A bar that stops pallets ends in an upright steel foot plate, 90 mm wide and 12.7 mm thick, standing on the floor. Design the piece that ties this foot to the floor by one M10 anchor with a 20 mm washer, set from outside the foot plate, so that a sideways push of 1 kN doesn't shift the bar. People step past here, so it may stand out no more than 50 mm. The hall is dry; 400 a year.

One anchor and a push along the floor need only a flat tab, welded to the foot plate's outer face. It is laser cut from 6.35 mm S235 and coated together with the foot.

The tab takes the foot's full 90 mm width, which gives a long weld. It stands out 39 mm. The 11 mm hole lies 21.5 mm from the foot plate, so the washer's edge keeps 11.5 mm for the weld and a socket, and 7.5 mm of plate remains beyond the washer. At 1 kN the anchor presses on the hole with 1000 / (10 × 6.35) = 16 MPa, so the thickness is there for welding and rough use more than for strength. The two outer corners are rounded to 5 mm for shoes and truck wheels.

CAD program (build123d, mm):

```python
"""Bar toe."""

from types import SimpleNamespace as Sizes
from build123d import *

CLEAR = {3: 3.4, 4: 4.5, 5: 5.5, 6: 6.6, 8: 9, 10: 11, 12: 13.5}  # ISO 273 medium
BEAM = Sizes(x=805, z=147, side=90, wall=4, r=8, stub_end=750, bar_end=1698, plate=(164, 6.35), screws=(40, 100),
             tongue=80, tongue_wall=(8, 12), tongue_in=(150, 80), end_plate=12.7, toe=(39, 6.35), block=(7, 81), end_screws=(25, 60))

length, thick = BEAM.toe
with BuildPart() as toe:
    with BuildSketch() as plan:
        Rectangle(BEAM.side, length, align=(Align.CENTER, Align.MIN))
        fillet(plan.vertices().group_by(Axis.Y)[-1], 5)
        with Locations((0, length / 2 + 2)):  # for a floor anchor
            Circle(CLEAR[10] / 2, mode=Mode.SUBTRACT)
    extrude(amount=thick)

result = toe.part
```
